This part joins the elbow of a robot arm to its first wrist joint. Datum: the elbow port's end face; the wrist port's end face is 233.15 mm away on the same axis.

- Elbow port: 104 mm bore, 13 mm deep, six radial M4 screws 5.1 mm inside the end face.
- Wrist port: 79 mm bore, 11 mm deep, six radial M3 screws 4.1 mm inside.
- Both rows start at 30° and are 60° apart, on the same angles.
- Rubber rings overlap each end face by 0.8 mm. Keep that space free outside 113 mm diameter at the elbow and 86 mm at the wrist.
- Bending: 136 Nm at the elbow end, 65 Nm at the other.
- Twisting: 75 Nm, when the pin is held 381 mm to the side of the axis.
- A pin is held up to 330 mm past the wrist end. This part may add 0.2 mm to its sag.
- A 4 mm cable passes inside.
- 50 a year.

Sag decides this part, not strength. I turn it from thick 6061-T6 tube, with the main length 85 mm across and an 8 mm wall. Its second moment is 1.45 million mm⁴, so a mean 100 Nm bends it by 100,000 x 233 / (69,000 x 1.45 million) = 0.00023 rad. At the pin, 447 mm from the tube's middle, that is 0.1 mm. With the pin out to the side, 75 Nm twists the tube by 75,000 x 233 / (26,000 x 2.9 million) = 0.00023 rad, which at 381 mm is 0.09 mm. The two don't peak together, and even their sum of 0.19 mm keeps within the 0.2 mm. The stress is only 136,000 / 34,100 = 4 MPa.

Each end has a spigot, 103.94 and 78.94 mm across, that centres in its port, and a shoulder that stands on the end face. The spigots are 12 and 10 mm long, so they stop 1 mm short of the ports' floors. Their walls of 7 and 5 mm take the screw threads.

Next to each shoulder the outside is stepped down for 1 mm, which leaves room for the rubber ring. Rounded flares lead from both ends into the slimmer middle.

CAD program (build123d, mm):

```python
"""Forearm tube."""

import math
from types import SimpleNamespace as Sizes
from build123d import *

PLAY = 0.03  # on the radius of a spigot or glued seat
LEAD_IN = 0.5
FOREARM = 360
UPPER_ARM_ASIDE, FOREARM_ASIDE, WRIST_ASIDE = 176, 39, 174.15
WRIST_LINK = 119.85
SEAM_GAP = 1  # free space in front of a port's end face; here also the length of the step beside each shoulder
BAND_DEPTH = 1.5
LID_SLOPE = 12
LARGE = Sizes(name="Large", r=76, wall=4.5, nose=83, port=UPPER_ARM_ASIDE - 83 - SEAM_GAP, port_r=74.5, socket=67, band=11, seam_m=4, seam_n=8, lid=27, lid_r=10,
              gear=32, flange_r=71, flange_t=11, bolt_r=66, body_r=57.5, seat=22, back=54.5, inlet=61.5, bore=36, shaft=44, out_r=48.5, out_bolt_r=36, m=5, n=12,
              in_r=27, in_bolt_r=22, in_m=4, in_n=6, gear_grams=(3060, 900, 400), rated=137, peak=330, speed=120,
              stator=100, stack=15, coil=6, gap=75, rotor=62, torque=2.4, motor_grams=(255, 255, 177), bearing=(60, 78, 10), steady=(40, 52, 7), slip_force=180, post_r=55, post=45, cable=5)
MEDIUM = Sizes(name="Medium", r=60, wall=4, nose=66, port=UPPER_ARM_ASIDE - FOREARM_ASIDE - 66 - SEAM_GAP, port_r=58.5, socket=52, band=11, seam_m=4, seam_n=6, lid=21, lid_r=8,
               gear=25, flange_r=55, flange_t=9, bolt_r=51, body_r=45, seat=18, back=45.5, inlet=51.5, bore=29, shaft=35, out_r=38, out_bolt_r=28.5, m=4, n=8,
               in_r=21, in_bolt_r=17.75, in_m=3, in_n=4, gear_grams=(1428, 420, 200), rated=67, peak=150, speed=180,
               stator=85, stack=13, coil=5.5, gap=63, rotor=51, torque=1.4, motor_grams=(164, 171, 120), bearing=(45, 58, 7), steady=(30, 42, 7), slip_force=115, post_r=46.5, post=25, cable=4)
SMALL = Sizes(name="Small", r=46, wall=3.5, nose=62, port=WRIST_LINK - 62 - SEAM_GAP, port_r=45, socket=39.5, band=9, seam_m=3, seam_n=6, lid=20, lid_r=6,
              gear=17, flange_r=40.5, flange_t=7, bolt_r=37, body_r=32, seat=17, back=45.5, inlet=52.5, bore=19, shaft=24, out_r=27, out_bolt_r=20, m=3, n=6,
              in_r=16, in_bolt_r=12.75, in_m=3, in_n=4, gear_grams=(680, 200, 120), rated=24, peak=54, speed=180,
              stator=70, stack=10, coil=5, gap=51, rotor=40, torque=0.75, motor_grams=(89, 106, 72), bearing=(35, 47, 7), steady=(20, 32, 7), slip_force=55, post_r=38.2, post=18, cable=3)
WRIST_ONE = Sizes(**{**vars(SMALL), "nose": WRIST_ASIDE - FOREARM_ASIDE - SMALL.port - SEAM_GAP})  # the same insides under a longer barrel
SHAFT_WEB = 4
BOLT_DROP = 4
for size in LARGE, MEDIUM, SMALL, WRIST_ONE:
    size.inner = size.r - size.wall
    size.collar = size.inner - 1.3
    size.spigot = size.band + 1
    size.stack_at = size.inlet + SHAFT_WEB + 1
    size.plate_at = size.stack_at + size.stack + size.coil + 1
    size.plate_top = size.plate_at + size.bearing[2]
    size.board_at = size.plate_top + size.post
    size.board_r = min(size.post_r + 6, size.inner - 0.5)
    size.star_r = size.bearing[1] / 2 + 1
    size.root_r = size.star_r - BOLT_DROP
    size.rim_at = size.nose + size.port_r + 2 - size.r * math.tan(math.radians(LID_SLOPE))
FORE_TUBE = Sizes(r=42.5, bore=34.5, length=FOREARM - MEDIUM.port - SMALL.port, ends=(MEDIUM, SMALL), flares=(18, 5))
DOWN = (Align.CENTER, Align.CENTER, Align.MAX)
CUT = Mode.SUBTRACT


def sin(angle):
    return math.sin(math.radians(angle))


def cos(angle):
    return math.cos(math.radians(angle))


def tan(angle):
    return math.tan(math.radians(angle))


def polar(r, angle, z=0):
    return Vector(r * cos(angle), r * sin(angle), z)


def facing(point, outward):
    """A place on a face: holes and screws go in against its z."""
    return Plane(point, z_dir=outward).location


def round_about(r, count, z=0, start=0):
    """Places on the rim of a cylinder, looking outward."""
    return [facing(polar(r, start + 360 * k / count, z), polar(1, start + 360 * k / count)) for k in range(count)]


def outline(*corners):
    """A face through corners (x, y); a third number rounds that corner, or chamfers it if it is negative."""
    points, edges, marks = [Vector(c[0], c[1]) for c in corners], [], []
    for k, (p, corner) in enumerate(zip(points, corners)):
        a, b = (points[k - 1] - p).normalized(), (points[(k + 1) % len(points)] - p).normalized()
        size, half = corner[2] if len(corner) > 2 else 0, a.get_angle(b) / 2
        back = size / tan(half) if size > 0 else -size
        marks.append((p + a * back, p + b * back))
        if size > 0:
            edges.append(Edge.make_three_point_arc(marks[-1][0], p + (a + b).normalized() * (size / sin(half) - size), marks[-1][1]))
        elif size:
            edges.append(Edge.make_line(*marks[-1]))
    edges += [Edge.make_line(a[1], b[0]) for a, b in zip(marks, marks[1:] + marks[:1]) if (a[1] - b[0]).length > 1e-6]
    face = Face(Wire.combine(edges)[0])
    return face if face.normal_at().Z > 0 else -face


def turned(*corners, at=Location(), mode=Mode.ADD):
    """Revolves a half section (radius, height) about the z of a place."""
    revolve(at * (Plane.XZ * outline(*corners)), Axis(at.position, Plane(at).z_dir), mode=mode)


def drilled(spots, d, depth):
    with Locations(*spots):
        Cylinder(d / 2, depth, align=DOWN, mode=CUT)


def seam_spots(s, r=None):
    """The radial screws of a port, in the frame of its end face."""
    return round_about(r or s.port_r - BAND_DEPTH, s.seam_n, 0.4 - s.band / 2, 180 / s.seam_n)


t = FORE_TUBE

(a, b), top = t.ends, t.length
with BuildPart() as link:
    turned((a.socket - 7, -a.spigot), (a.socket - PLAY, -a.spigot, -LEAD_IN), (a.socket - PLAY, 0), (a.port_r - BAND_DEPTH - 0.5, 0), (a.port_r - BAND_DEPTH - 0.5, SEAM_GAP),
           (a.port_r, SEAM_GAP), (a.port_r, 4), (t.r, 4 + t.flares[0], 10), (t.r, top - 4 - t.flares[1], 6), (b.port_r, top - 4), (b.port_r, top - SEAM_GAP),
           (b.port_r - BAND_DEPTH - 0.5, top - SEAM_GAP), (b.port_r - BAND_DEPTH - 0.5, top), (b.socket - PLAY, top), (b.socket - PLAY, top + b.spigot, -LEAD_IN),
           (t.bore, top + b.spigot), (t.bore, t.flares[0]), (a.socket - 7, 3))
    drilled(seam_spots(a, a.socket), a.seam_m, 7.5)
    drilled([Pos(0, 0, top) * Rot(180, 0, 0) * spot for spot in seam_spots(b, b.socket)], b.seam_m, b.socket - t.bore + 0.5)

result = link.part
```
